- This is the window over a toy robot's eyes. It looks dark when the toy is off and lets two blue lamps shine through when it is on.
- Datum: the rear face of the helmet's rim, on the axis of the face opening.
- The opening has round ends and is about 61.7 by 39.5 mm at the datum. Behind it is a pocket of 63.2 by 41.2 mm.
- A flat eye mask, 63 by 41 mm, closes the pocket 6 mm behind the datum and is screwed in place. Nothing else holds the window.
- It goes in from behind.
- Load: falls of 0.85 m on the face, a child's thumb, and a 90 N pull.
- The front must stay clear of scratches and marks from moulding.
- Quantity: 200,000 a year.

A fall on the face decides the material: smoked polycarbonate dents where acrylic would crack, and the tint needs no paint. It is injection moulded in a polished cavity, with the gate on the edge that the helmet hides.

The piece is a shallow tray, 63 by 41 mm and 6 mm deep, so it fills the space between rim and mask and is clamped without screws of its own. Its edge laps behind the rim by a little over 0.5 mm all round, and it can't be pulled out forward.

The front is curved about a level line at a radius of 63.5 mm. That stiffens a wall of only 1.2 mm, and the upright edge around it carries a push back to the mask. Above and below, the face has bands raised by 0.3 mm, and a small block stands at the top. Solid, that block would be 2.8 to 4.2 mm thick, and would sink as it cools and mark the front, so it is hollowed from behind to a wall of 1.2 mm, like the face between the bands.

The part in CadQuery (millimetres):

```python
"""Visor. x runs to the robot's left, y backward and z up; the datum, the rear face of the rim, is at y = -26."""

import cadquery as cq

DRAFT = 1
VISOR_SIZE = (63, 41)
VISOR_Y = -26
MASK_Y = -20
VISOR_SAG, VISOR_BAND, PLATE = 3.4, 15, 1.2
VISOR_BLOCK = ((-4, 14), (4, 14), (5, 20), (-5, 20))
BLOCK_ROOM = ((-4, 14), (4, 14), (5.5, 23), (-5.5, 23))  # the block's outline, carried up past the tray's edge to hollow it


def prism(start, end, draft=DRAFT, inset=0):
    """The visor's outline extruded forward from start to end; it narrows by the draft, or widens if that is negative."""
    width, height = VISOR_SIZE
    return (
        cq.Workplane("XZ", origin=(0, start, 0))
        .slot2D(width - 2 * inset, height - 2 * inset)
        .extrude(start - end, taper=draft)
    )


def visor_face(back=0):
    """What lies behind a curved surface whose foremost line is that far behind y = -26.2. The visor's front is at 0.4, its bands at 0.1."""
    high, front = VISOR_SIZE[1] / 2, VISOR_Y + back - 0.2
    radius = (high ** 2 + VISOR_SAG ** 2) / (2 * VISOR_SAG)
    return cq.Workplane("YZ", origin=(0, front + radius, 0)).circle(radius).extrude(40, both=True)


visor = prism(MASK_Y, VISOR_Y)
visor = visor.cut(prism(MASK_Y, VISOR_Y - 1, -DRAFT, PLATE).cut(visor_face(0.4)))

bands = (
    prism(MASK_Y, VISOR_Y)
    .intersect(visor_face(0.1))
    .cut(cq.Workplane("XY").box(80, 80, 2 * VISOR_BAND))
)
visor = visor.union(bands)

block = (
    cq.Workplane("XZ", origin=(0, VISOR_Y + 4.2, 0))
    .polyline(VISOR_BLOCK)
    .close()
    .extrude(4, taper=3)
)
visor = visor.union(block)

# the room behind the face runs on into the block, so that it doesn't sink
block_room = (
    cq.Workplane("XZ", origin=(0, VISOR_Y + 5, 0))
    .polyline(BLOCK_ROOM)
    .close()
    .offset2D(-PLATE, "intersection")
    .extrude(4.8 - PLATE, taper=3)
)
room = visor_face(0.4 + PLATE).union(block_room)
visor = visor.cut(prism(MASK_Y + 1, VISOR_Y, DRAFT, PLATE).intersect(room))

result = visor
```
